This bracket carries a servo motor on its machine and holds the rotor's locating bearing. Distances run rearward from the machine face.

- Machine: pilot 110 h7, four M8 bolts on a 145 mm circle, within the corners of a 130 mm square flange.
- Bearing: outer ring 62 x 16, from 8.5 to 24.5.
- Ring nut, M75 x 1.5: threaded down to 4.5; its 61.94 mm nose clamps the bearing from the front. It is tightened to 30 N m.
- Frame: face at 12, bored 123 for 6 mm, four M5 threads on a 135 mm circle, the first 31.5° above horizontal on the right, seen from behind.
- Coil ends: forward to 11.7, between radii 35 and 55.
- Rotor: a 65 mm ring spins from 28 on.

The bearing brings 1,273 N radially, and 413 N outward or 273 N inward. The frame brings 20 N m. Its joint must keep out water, and a fitter must get a tight pilot off without a lever. We need 6,000 a year.

One piece has to join pilot, bearing and frame on a common axis, with ribs and hollows between. I die-cast it in A380 and turn the fits.

The wall inside the pilot is 5 mm thick. Six ribs 4 mm wide stiffen it and stop at 8.5, 3.2 mm short of the coil ends. A lip with a 56 mm bore, 2.5 mm thick, takes the inward thrust and the ring nut's clamping force. At a friction of 0.1, the nut's 30 N m work on arms of 0.2 mm for the pitch, 4.3 for the thread and 2.9 for the nose: 30,000 / 7.4 = 4,050 N. The shear is (4,050 + 273) / (π × 62 × 2.5) = 8.9 MPa. The bearing presses about 1.8 mm inside the lip's root and bends it with 4,323 × 1.8 / (π × 62 × 2.5² / 6) = 38 MPa; A380 yields at about 160. The hub ends at 27, 1 mm before the spinning ring.

A spigot 5 mm long centres the frame. Its groove squeezes a 1.5 mm O-ring to 1.2 mm. The M5 heads sink 6 mm into the flange, so they stay below the machine face. Two M6 holes on a 155 mm circle take jacking screws. Pockets behind the flange leave a 4 mm wall and keep the casting from having thick corners.

The model, in build123d:

```python
"""Front bracket."""

from math import radians, tan
from build123d import *

STOCK = 0.5  # left on die castings where they are machined
LEAD = 0.5  # lead-in chamfer
DRAFT, CORE_DRAFT, CAST_R = 1.5, 3, 1
SPIGOT_LENGTH, SPIGOT_PLAY = 5, 0.04
GLAND_DEPTH = 1.2
GLAND_WIDTH = 2
FLANGE, FLANGE_DIAGONAL, FLANGE_T, FLANGE_CORNER_R, FLANGE_BEVEL = 130, 165, 12, 5, 0.7
PILOT_D, PILOT_BORE, PILOT_H, DISH_AT = 109.98, 100, 4, -1
MOUNT_PCD, MOUNT_HOLE = 145, 9
JACK_PCD, JACK_ANGLE, JACK_THREAD = 155, -38.7, 6
TIE_PCD = 135
TIE_ANGLE = 31.5
TIE_HOLE = 5.5
FRONT_SINK_D, FRONT_SINK_DEPTH = 11, 6
FRONT_WALL_AT, RIB_T, RIBS = 4, 4, 6
RIM_WALL, BOLT_SEAT_D, TIE_BOSS_D, FLAT_PAD = 2.5, 16, 15, 36  # round the cored pockets behind the flange
HOLDER_D = 75
HOLDER_AT = -2.5
HOLDER_T = 7
HOLDER_PITCH = 1.5
HOLDER_RELIEF_W = 2.5
THREAD_END_AT = HOLDER_AT + HOLDER_T
HOLDER_FLOOR_AT = THREAD_END_AT + HOLDER_RELIEF_W
FRONT_D = 62
FRONT_T = 16
FRONT_AT = 8.5
HOUSING_PLAY = 0.01
SHOULDER_AT = FRONT_AT + FRONT_T
SHOULDER_BORE = 56
SHOULDER_T = 2.5
FRONT_HUB_D = 68.6
FRAME_SEAT = 123
RELIEF_DEPTH = 0.3


def section(profile, radius=0):
    """A half section to revolve about z; with a radius, its inside corners are rounded."""
    with BuildSketch(Plane.XZ) as half:
        with BuildLine():
            Polyline(*profile, close=True)
        make_face()
        if radius:
            points = [Vector(point) for point in profile]
            triples = [(points[k - 2], points[k - 1], points[k]) for k in range(len(points))]
            winding = sum(a.cross(b).Z for a, b, _ in triples)
            inside = [b for a, b, c in triples if (b - a).cross(c - b).Z * winding < 0]
            fillet([v for v in half.vertices() if Vector(v) in inside], radius)
    return half.sketch


def ring_section(bore, outside, start, end):
    return section([(bore / 2, start), (outside / 2, start), (outside / 2, end), (bore / 2, end)])


def slope(length, angle):
    return length * tan(radians(angle))


def spigot(seat, root, way):
    """Profile of a spigot for a bore, from its root to its chamfered tip."""
    r, tip = (seat - SPIGOT_PLAY) / 2, root + way * SPIGOT_LENGTH
    return [(r, root), (r, tip - way * LEAD), (r - LEAD, tip)]


def gland(seat, middle):
    """Section of the O-ring groove in a spigot."""
    return ring_section(seat - 2 * GLAND_DEPTH, seat, middle - GLAND_WIDTH / 2, middle + GLAND_WIDTH / 2)


PITCH = {3: 0.5, 4: 0.7, 5: 0.8, 6: 1}  # ISO coarse threads


def core_pin(hole, start, end):
    """The tapered room that a die leaves for a drilled hole."""
    r = (hole - STOCK) / 2
    with BuildPart() as pin:
        revolve(section([(0, start), (r, start), (r - slope(abs(end - start), CORE_DRAFT), end), (0, end)]), Axis.Z)
    return pin.part


FRONT_HUB_END = SHOULDER_AT + SHOULDER_T
FRONT_FACE = [(PILOT_D / 2 - LEAD, -PILOT_H), (PILOT_D / 2, LEAD - PILOT_H), (PILOT_D / 2, 0), (FLANGE_DIAGONAL / 2 + 1, 0)]
FRONT_RECESS = [(HOLDER_D / 2 + out, z) for out, z in ((0, DISH_AT), (0, THREAD_END_AT), (RELIEF_DEPTH, THREAD_END_AT), (RELIEF_DEPTH, HOLDER_FLOOR_AT))]
FRONT_HOUSING = [*(((FRONT_D + HOUSING_PLAY) / 2 + out, z) for out, z in ((LEAD, HOLDER_FLOOR_AT), (0, HOLDER_FLOOR_AT + LEAD), (0, SHOULDER_AT))),
                 (SHOULDER_BORE / 2, SHOULDER_AT), (SHOULDER_BORE / 2, FRONT_HUB_END + 1)]


def flange_outline(inset=0):
    with BuildSketch() as outline:
        Rectangle(FLANGE - 2 * inset, FLANGE - 2 * inset)
        Circle(FLANGE_DIAGONAL / 2 - inset, mode=Mode.INTERSECT)
        fillet(outline.vertices(), FLANGE_CORNER_R - inset)
    return outline.sketch


def flange_pockets(back):
    """What lies between the flange's rim, its spigot and its bosses."""
    rim = flange_outline(RIM_WALL)
    with BuildSketch() as room:
        add(rim)
        Circle(FRAME_SEAT / 2 + STOCK + 0.3, mode=Mode.SUBTRACT)
        with PolarLocations(FLANGE / 2, 4):
            Rectangle(FLAT_PAD, FLAT_PAD, mode=Mode.SUBTRACT)
        for pcd, count, angle, boss in ((MOUNT_PCD, 4, 45, BOLT_SEAT_D), (TIE_PCD, 4, TIE_ANGLE, TIE_BOSS_D), (JACK_PCD, 2, JACK_ANGLE, 2 * JACK_THREAD)):
            with PolarLocations(pcd / 2, count, angle):
                Circle(boss / 2, mode=Mode.SUBTRACT)
    with BuildSketch() as pockets:
        add([face for face in room.faces() if face.area > 15])
        fillet([v for v in pockets.vertices() if min(v.distance(corner) for corner in rim.vertices()) > 0.01], 0.8 * CAST_R)
    with BuildPart() as cores:
        extrude(pockets.sketch, back - FRONT_WALL_AT, taper=CORE_DRAFT)
        mirror(about=Plane.XY.offset(back / 2), mode=Mode.REPLACE)
    return cores.part


def front_bracket_casting():
    back, tip, floor, shoulder = FLANGE_T + STOCK, FLANGE_T + SPIGOT_LENGTH + STOCK, HOLDER_FLOOR_AT - STOCK, SHOULDER_AT - STOCK
    pilot, seat, recess, hub = PILOT_D / 2 + STOCK, FRAME_SEAT / 2 + STOCK, (HOLDER_D - HOLDER_PITCH) / 2 - STOCK, FRONT_HUB_D / 2
    hole, housing, boss_end = SHOULDER_BORE / 2 - STOCK, FRONT_D / 2 - STOCK, HOLDER_FLOOR_AT + 4
    dish = [(PILOT_BORE / 2 + 0.5, -PILOT_H), (PILOT_BORE / 2 - 0.5, DISH_AT)]
    trough = [(hub + 0.5, boss_end), (recess + 4.5, boss_end), (recess + 6, FRONT_WALL_AT), (seat - 4.3, FRONT_WALL_AT)]
    with BuildPart() as casting:
        extrude(Pos(Z=back) * flange_outline(), -back - STOCK, taper=DRAFT)
        chamfer(casting.edges().group_by(Axis.Z)[0], FLANGE_BEVEL + STOCK)
        revolve(ring_section(0, 2 * seat - 4, -STOCK, back), Axis.Z, mode=Mode.SUBTRACT)
        # Pilot rim, dished wall, bearing hub and spigot
        revolve(section([
            (seat, -STOCK), (pilot + 0.2, -STOCK), (pilot, -PILOT_H), *dish, (recess + 0.2, DISH_AT), (recess - 0.2, floor),
            (housing + 0.3, floor), (housing - 0.3, shoulder), (hole - 0.1, shoulder), (hole + 0.1, FRONT_HUB_END), (hub, FRONT_HUB_END),
            *trough, (seat - 3.6, tip), (seat - 0.2, tip), (seat, back)], radius=CAST_R), Axis.Z)
        # Ribs
        with BuildSketch(Plane.XY.offset(FRONT_WALL_AT - 1)), PolarLocations((recess + seat) / 2, RIBS):
            Rectangle(seat - recess - 3, RIB_T)
        extrude(amount=FRONT_AT - FRONT_WALL_AT + 1, taper=CORE_DRAFT)
        add(flange_pockets(back), mode=Mode.SUBTRACT)
        # Cored leads of the holes
        for pcd, count, angle, d, start, end in (
                (MOUNT_PCD, 4, 45, MOUNT_HOLE, -STOCK, back), (JACK_PCD, 2, JACK_ANGLE, JACK_THREAD - PITCH[JACK_THREAD], -STOCK, back),
                (TIE_PCD, 4, TIE_ANGLE, FRONT_SINK_D, -STOCK, FRONT_SINK_DEPTH - STOCK), (TIE_PCD, 4, TIE_ANGLE, TIE_HOLE, FRONT_SINK_DEPTH - STOCK, back)):
            with PolarLocations(pcd / 2, count, angle):
                add(core_pin(d, start, end), mode=Mode.SUBTRACT)
    return casting.part


edge, tip, clear = FLANGE_DIAGONAL / 2 + 1, FLANGE_T + SPIGOT_LENGTH, FRONT_HUB_END + 1
with BuildPart() as bracket:
    add(front_bracket_casting())
    revolve(section([*FRONT_FACE, (edge, -PILOT_H)]), Axis.Z, mode=Mode.SUBTRACT)
    revolve(section([(0, DISH_AT), *FRONT_RECESS, *FRONT_HOUSING, (0, clear)]), Axis.Z, mode=Mode.SUBTRACT)
    revolve(section([(PILOT_BORE / 2, clear), (PILOT_BORE / 2, tip), *spigot(FRAME_SEAT, FLANGE_T, 1)[::-1], (edge, FLANGE_T), (edge, clear)]), Axis.Z, mode=Mode.SUBTRACT)
    revolve(gland(FRAME_SEAT, FLANGE_T + SPIGOT_LENGTH / 2), Axis.Z, mode=Mode.SUBTRACT)
    with PolarLocations(MOUNT_PCD / 2, 4, 45):
        Hole(MOUNT_HOLE / 2)
    with PolarLocations(JACK_PCD / 2, 2, JACK_ANGLE):
        Hole(JACK_THREAD / 2)
    with PolarLocations(TIE_PCD / 2, 4, TIE_ANGLE), Locations(Rot(X=180)):
        CounterBoreHole(TIE_HOLE / 2, FRONT_SINK_D / 2, FRONT_SINK_DEPTH)

result = bracket.part
```
